- Job: earths a steel box that plugs onto a busway, by pressing on one bare edge of the busway's flange. One works at each edge; 1,200 a year.
- Datum: the box's rear face, at the line of the flange's edge.
- At home the flange, 4 mm thick, lies 8 to 12 mm behind that face. It arrives from behind, square to the face.
- The busway's body starts 12 mm inboard of the edge.
- The box has two 5.4 mm holes, 34 mm outboard of the edge and 40 mm apart along it. It is painted before the finger is riveted on.
- First touch at least 30 mm before home; at least 80 N on the edge at home.
- It carries fault current for as long as a fuse takes to clear, and must not be blown off the edge.
- Indoors, plugged and unplugged a few times in its life.

The finger needs reach, spring and conductivity in one piece, so I use phosphor bronze strip, 2 mm thick and 70 wide, tinned. It is laser cut and bent three times, with 4 mm inside radii.

A short straight tongue would be too stiff for an early touch. A hairpin 63 mm deep puts two long legs in series. Its inner leg slopes across the line of the edge, so the flange meets it about 39 mm from home and has sprung it about 2.5 mm when seated. By beam bending that gives about 100 N. At the crest the stress is 100 × 52 / 47 = 111 MPa, which is easy for this bronze.

Current runs up one leg and down the other, so the legs repel and a fault presses the finger harder on the flange. The foot has two 5.2 mm holes over those in the box. Paint under the foot would leave the fault current only the rivets to pass through, so the box's face must be masked before painting and left bare under the foot's flat, 23 × 70 mm.

CAD program (build123d, mm):

```python
"""Earth finger. A hairpin, sprung 2.5 mm by the bare edge of the busway's flange, which it meets before the phases do. A fault current presses it on."""

from build123d import *

EARTH_T = 2
EARTH_RIVETS = [(34, -20), (34, 20)]
CUT = Mode.SUBTRACT


def strip(points, thickness, radius=None):
    """Section of bent sheet along its middle line; the inside radius is one thickness unless given."""
    with BuildSketch() as section:
        with BuildLine():
            FilletPolyline(*points, radius=(radius or thickness) + thickness / 2)
        trace(line_width=thickness)
    return section.sketch


def pierce(plane, points, d, reach=7):
    with Locations(*[plane.location * Pos(*p) for p in points]):
        Cylinder(d / 2, 2 * reach, mode=CUT)


t = EARTH_T
with BuildPart() as finger:
    with BuildSketch():
        add(strip([(45, t / 2), (17, t / 2), (17, 62), (2, 62), (-2, 4)], t, 4))
    extrude(amount=35, both=True)
    pierce(Plane.XZ, EARTH_RIVETS, 5.2)

result = finger.part
```
